- Wanted: the ape-like nose and upper lip of an animatronic head, fitted from the front. Ten a year, indoors, handled.
- Datum: the neck column's front face, the table and the centreline; "ahead" is toward the nose.
- Two steel gussets carry it: outer faces 26 mm off centre as far as 44 mm ahead, then turning in 25° to end 59 mm ahead. They stand 174 to 203 mm high.
- A steel strip, 10 × 0.8 mm, runs along the centreline, underside 205.8 mm high, and ends 61 mm ahead.
- The foot of a steel bracket, 10 × 0.8 mm, lies on that strip and ends 51 mm ahead. Its M4 bolt, 46 mm ahead, stands from 201 to 210 mm high, with the nut under the strip.
- Upper gum: reaches 74 mm ahead, 26.8 mm off centre and 173 mm high.
- Eyes: centres 41 mm ahead, 22 mm off centre, 221 mm high at their lowest. They sweep a 15 mm radius, and their frame lifts them up to 8 mm, and 2 mm back.
- Two small steel tabs, 10 mm wide, lie 29 mm off centre, 195 mm high, from 32 to 52 mm ahead.
- Load: its own weight and touch.

The skin is freeform outside and has to fit steel, gum and eyes inside. Ten a year don't pay for a mould, so it is printed in resin and painted.

The outside is about 57 mm high and 65 mm wide, and reaches 94 mm ahead of the column. Nose, nostrils and three folds on each side give the face its character. The folds are cut 0.5 mm deep and run out at their ends, so they take little from the wall.

Inside, a pocket follows the gussets with 0.1 mm for glue. Beside them the wall is about 2.7 mm thick. A slot 1 mm high and 10.2 mm wide slides over the centre strip, so strip and gussets locate the muzzle before the glue sets. The two tabs lie just outside the cheeks and keep them from spreading away from the gussets.

Moving or separate parts get air: the eyes have a spherical recess of 15.7 mm radius, 0.7 mm clear at their lowest and more when lifted, and the gum and the bracket's foot with its bolt have at least 0.3 mm.

The model, in CadQuery:

```python
"""Muzzle."""

import math
import cadquery as cq

T = 0.8  # sheet
PITCH = 10
STRIP = 10
HEAD_H = 2.6
NUT_H = 3.2
PLAY = 0.3  # between pieces that don't touch
BOND = 0.1  # glue line
FACE_X, FACE_Z = -20, 173
CHEEK_X = -26
CHEEK_TOP = 205
GUSSET_Y = 26
GUSSET_TOP = 203
GUSSET_KNEE = -44
GUSSET_NOSE = 17
GUSSET_TURN = 25
TAB_X, TAB_Z = -37, 194.5
BRIDGE_Z = CHEEK_TOP + T
BITE_Z = 153
UPPER_ARCH = [("Molar", -27.5, 24), ("Premolar", -37.5, 24), ("Premolar", -46.5, 23), ("Canine", -58, 19.5), ("Incisor", -66.5, 12), ("Incisor", -71.5, 4)]
UPPER_GUM = [(157.4, -4.5, 0.6, 0.8), (158.8, -4.5, 1.5, 1.7), (163.5, -3, 2.2, 2.4), (169.5, 0, 2.4, 2.8), (172.2, 0, 1.7, 2.4), (173.3, 0, 0.5, 1.2)]
MUZZLE_BACK = -38
MUZZLE = [
    (163, 29.5, (-55, 28), (-69, 22), (-77, 12), -80),
    (166, 31.5, (-56, 30.5), (-72, 24), (-82, 13), -86),
    (171, 32, (-57, 31.5), (-75, 25), (-87, 13.5), -91.5),
    (176.5, 30.5, (-57, 29.5), (-76, 23.5), (-89, 13), -94),
    (181, 29.5, (-57, 28), (-74, 22), (-86, 12), -90.5),
    (185, 29, (-56, 28), (-71, 21.5), (-81.5, 11.5), -85.5),
    (191, 28.8, (-55, 27.5), (-69, 20), (-80, 11), -84),
    (196, 28.8, (-54, 26.5), (-67, 18), (-80, 11), -85.5),
    (201, 28.8, (-53, 25.5), (-65, 16.5), (-80, 10.5), -87),
    (207, 28, (-51, 23.5), (-62, 14), (-77, 8), -83),
    (210.5, 25, (-50, 20), (-60, 11), (-70, 5.5), -75),
    (214, 15, (-49, 12), (-57, 8), (-63, 4), -66),
    (217, 9, (-48, 7.5), (-54, 5.5), (-58.5, 3), -60.5),
    (220, 5, (-48, 4.5), (-53, 3.5), (-56, 2), -57),
]
MUZZLE_EDGE = [(-46, 160), (-43.5, 167), (-45, 173), (-47, 184), (-41.6, 187.5), (-42.2, 191), (-42.2, 202), (-44, 207), (-49, 211), (-54, 218), (-54.5, 222)]
NOSE = [(189, -77, 0, 4, 6), (191, -76.5, 0, 6.4, 12), (195, -76, 0, 8.6, 15.8), (201, -76, 0, 10, 14.8), (205.5, -75, 0, 8.6, 11.4), (208, -73.5, 0, 4.6, 5.5)]
NOSTRIL = [(-89, 8.5, 195, 4.4, 4.8), (-82.5, 7.2, 196, 3.6, 4), (-79, 6.4, 196.6, 2.4, 2.8), (-77.5, 6, 197, 1, 1.2)]
FOLDS = [[(-54.5, 208), (-57.5, 203), (-59.5, 196), (-59, 188)], [(-62, 210), (-65, 204), (-67.5, 195), (-68.5, 188), (-67, 182)], [(-49, 176), (-57, 174.5), (-68, 175), (-78, 178), (-84, 182)]]
FOLD_R, FOLD_DEPTH = 7, 0.5
PIVOT_X, PIVOT_Z, FRAME_TILT = 36, 204.5, 5
EYE_U = -78
EYE_W = 10
EYE_V = 22
IRIS_APEX = 15
SIDES = (-1, 1)


def prism(workplane, *corners, depth=100):
    """A polygon extruded by depth to both sides of the workplane."""
    return workplane.polyline(corners).close().extrude(depth, both=True)


def block(x, y, z):
    """A box between the pairs x, y and z."""
    size = [abs(b - a) for a, b in (x, y, z)]
    return cq.Workplane("XY", origin=(sum(x) / 2, sum(y) / 2, sum(z) / 2)).box(*size)


def lump(plane, rows):
    """A hand-formed body, lofted through ovals along the plane's normal."""
    turns = [math.radians(22.5 * k) for k in range(16)]
    ovals = []
    for along, a, b, half_a, half_b in rows:
        points = [(a + half_a * math.cos(t), b + half_b * math.sin(t)) for t in turns]
        ovals.append(cq.Workplane(plane).workplane(offset=along).spline(points, periodic=True).close().val())
    return cq.Workplane(obj=cq.Solid.makeLoft(ovals))


def gusset_nose():
    """Where the gussets end under the muzzle, in plan."""
    return GUSSET_KNEE - GUSSET_NOSE * math.cos(math.radians(GUSSET_TURN)), GUSSET_Y - GUSSET_NOSE * math.sin(math.radians(GUSSET_TURN))


def arch_body(arch, back, rows):
    """A body that follows an arch of teeth, from its back at x = back."""
    long, wide = back - arch[-1][1], arch[0][2]
    sections = []
    for z, front, sides in rows:
        half = [(0, wide + sides), *(((x - back) * (long + front) / long, y * (wide + sides) / wide) for _, x, y in arch)]
        points = [*half, *[(x, -y) for x, y in half[::-1]]]
        sections.append(cq.Workplane("XY", origin=(back, 0, z)).spline(points).close().val())
    return cq.Workplane(obj=cq.Solid.makeLoft(sections))


def fold(skin, path, side):
    """The stroke of a round tool along path; it runs out at both ends."""
    wall = max(skin.Faces(), key=lambda face: face.Area())
    hits = []
    for x, z in path:
        inside = cq.Edge.makeLine(cq.Vector(x, 0, z), cq.Vector(x, side * 50, z)).intersect(skin)
        at = max((vertex.Center() for vertex in inside.Vertices()), key=lambda point: side * point.y)
        hits.append((at, wall.normalAt(at)))
    depths = [-FOLD_DEPTH / 2, *[FOLD_DEPTH] * (len(path) - 2), -FOLD_DEPTH / 2]
    line = cq.Edge.makeSpline([at + out * (FOLD_R - depth) for (at, out), depth in zip(hits, depths)])
    ahead = line.tangentAt(0)
    start = cq.Plane(origin=line.startPoint(), xDir=ahead.cross(hits[0][1].cross(ahead)), normal=ahead)
    return cq.Workplane(start).circle(FOLD_R).sweep(line)


FRAME = cq.Location((PIVOT_X, 0, PIVOT_Z), (0, 1, 0), FRAME_TILT)


def eye_place(side):
    return (FRAME * cq.Location((EYE_U, side * EYE_V, EYE_W))).toTuple()[0]


nose_x, nose_y = gusset_nose()
# for the gussets
plan = [(MUZZLE_BACK + 1, GUSSET_Y + BOND), (GUSSET_KNEE, GUSSET_Y + BOND), (nose_x - 1, nose_y - 0.3)]
room = prism(cq.Workplane("XY", origin=(0, 0, FACE_Z + 16)), *plan, *[(x, -y) for x, y in plan[::-1]], depth=16).cut(
    prism(cq.Workplane("XZ"), (0, GUSSET_TOP + PLAY), (GUSSET_KNEE - 3, GUSSET_TOP + PLAY), (nose_x - 2, GUSSET_TOP - 4.5), (nose_x - 2, 220), (0, 220))
)

sections = []
for z, cheek, *sides, front in MUZZLE:
    half = [(MUZZLE_BACK, cheek), *sides]
    points = [*half, (front, 0), *[(x, -y) for x, y in half[::-1]]]
    sections.append(cq.Workplane("XY", origin=(0, 0, z)).spline(points, parameters=list(range(9))).close().val())
skin = cq.Solid.makeLoft(sections)

muzzle = cq.Workplane(obj=skin)
for path in FOLDS:
    for side in SIDES:
        muzzle = muzzle.cut(fold(skin, path, side))
muzzle = muzzle.union(lump("XY", NOSE))
muzzle = muzzle.cut(prism(cq.Workplane("XZ"), *MUZZLE_EDGE, (0, MUZZLE_EDGE[-1][1]), (0, MUZZLE_EDGE[0][1])))
for side in SIDES:
    muzzle = muzzle.cut(cq.Workplane("XY", origin=eye_place(side)).sphere(IRIS_APEX + 0.7))
for side in SIDES:
    muzzle = muzzle.cut(lump("YZ", [(x, side * y, z, wide, high) for x, y, z, wide, high in NOSTRIL]))
for side in SIDES:  # seats of the tabs
    muzzle = muzzle.cut(
        cq.Workplane("XZ", origin=(TAB_X - PITCH / 2, side * (GUSSET_Y + NUT_H + 2), TAB_Z))
        .slot2D(PITCH + STRIP + 2 * PLAY, STRIP + 2 * PLAY)
        .extrude(2, both=True)
    )
muzzle = (
    muzzle.cut(room)
    .cut(arch_body(UPPER_ARCH, FACE_X - T, [(z, 3, 3.3) for z in (BITE_Z, UPPER_GUM[-1][0] + PLAY)]))
    .cut(block((CHEEK_X - 3.5 * PITCH - PLAY, 0), (-STRIP / 2 - BOND, STRIP / 2 + BOND), (BRIDGE_Z - BOND, BRIDGE_Z + T + BOND)))
    .cut(block((CHEEK_X - 2.5 * PITCH - PLAY, 0), (-STRIP / 2 - PLAY, STRIP / 2 + PLAY), (GUSSET_TOP - 4, BRIDGE_Z + 2 * T + HEAD_H + PLAY)))
)

result = muzzle
```
